Design the filter medium for a return-line element that cleans 90 l/min of hydraulic oil at 20 micron (beta 2), from outside to inside, at -25 to +95 °C. It needs at least 0.3 m² of working area. It sits round a core tube of 52 mm outside diameter and inside a cap skirt of 83.3 mm bore. A 0.25 mm drainage mesh follows its clean side, so it also lies between medium and core. The height is 189 mm, and epoxy covers 4 mm at each end. Its two edges must be joined so that no oil slips between them. The annual quantity is 30,000.

A plain sleeve in this space gives about 0.05 m², so the medium is folded. It is 0.5 mm cellulose paper with phenolic resin, pleated and then cured at 160 °C, which sets the folds and makes them resist hot oil.

The pack is 82 mm outside, and its mesh-lined bore of 52.4 mm leaves 0.2 mm a side to slide over the core. Inside radii at the folds are 0.375 mm, rounded so the paper does not crack and so oil can reach the roots.

Seventy pleats fit. At the roots, paper and mesh are 2.25 mm wide on a 2.45 mm pitch. Each pleat holds about 29.5 mm of web, so with 181 mm of free height the area is 70 × 29.5 × 181 = 0.37 m². The web's two edges end side by side at the crest of one pleat, where they can be glued together.

The model, in CadQuery:

```python
"""Pleat pack."""

import cadquery as cq
from math import acos, atan2, cos, pi, sin

CORE_D = 52
PACK_D, PACK_BORE, PACK_L, PLEATS = 82, CORE_D + 0.4, 189, 70
PAPER_T, MESH_T = 0.5, 0.25  # the mesh lies on the clean side; its two layers meet inside each pleat, back the paper and drain it
FOLD_R = 1.5 * MESH_T


def polar(radius, angle):
    return cq.Vector(radius * cos(angle), radius * sin(angle))


def pleat_flanks(depth, short=0):
    """Start and end of each flank, so deep under the paper's dirty face. The web's two ends meet in one pleat, so far short of its crest."""
    fold = FOLD_R + PAPER_T
    crest, root = PACK_D / 2 - fold, PACK_BORE / 2 + MESH_T + fold
    centres = [polar(root if k % 2 else crest, k * pi / PLEATS) for k in range(2 * PLEATS + 1)]
    flanks = []
    for k, (a, b) in enumerate(zip(centres, centres[1:])):
        run = b - a
        turn = (1 if k % 2 else -1) * acos((fold + FOLD_R) / run.Length)
        side = polar(1, atan2(run.y, run.x) + turn)
        radii = (FOLD_R + depth, fold - depth) if k % 2 else (fold - depth, FOLD_R + depth)
        flanks.append([a + side * radii[0], b - side * radii[1]])
    flanks[0][0] += (flanks[0][1] - flanks[0][0]).normalized() * short
    flanks[-1][1] += (flanks[-1][0] - flanks[-1][1]).normalized() * short
    return flanks


def pleated(depth, t, short=0):
    outside, inside = pleat_flanks(depth, short), pleat_flanks(depth + t, short)
    back = [(end, start) for start, end in reversed(inside)]
    first = outside[0][0]
    web = cq.Workplane("XY").moveTo(first.x, first.y)
    for flanks in (outside, back):
        for k, (start, end) in enumerate(flanks):
            if k:
                web = web.tangentArcPoint(start, relative=False)
            elif flanks is back:
                web = web.lineTo(start.x, start.y)
            web = web.lineTo(end.x, end.y)
    return web.close().extrude(PACK_L, combine=False)


result = pleated(0, PAPER_T)
```
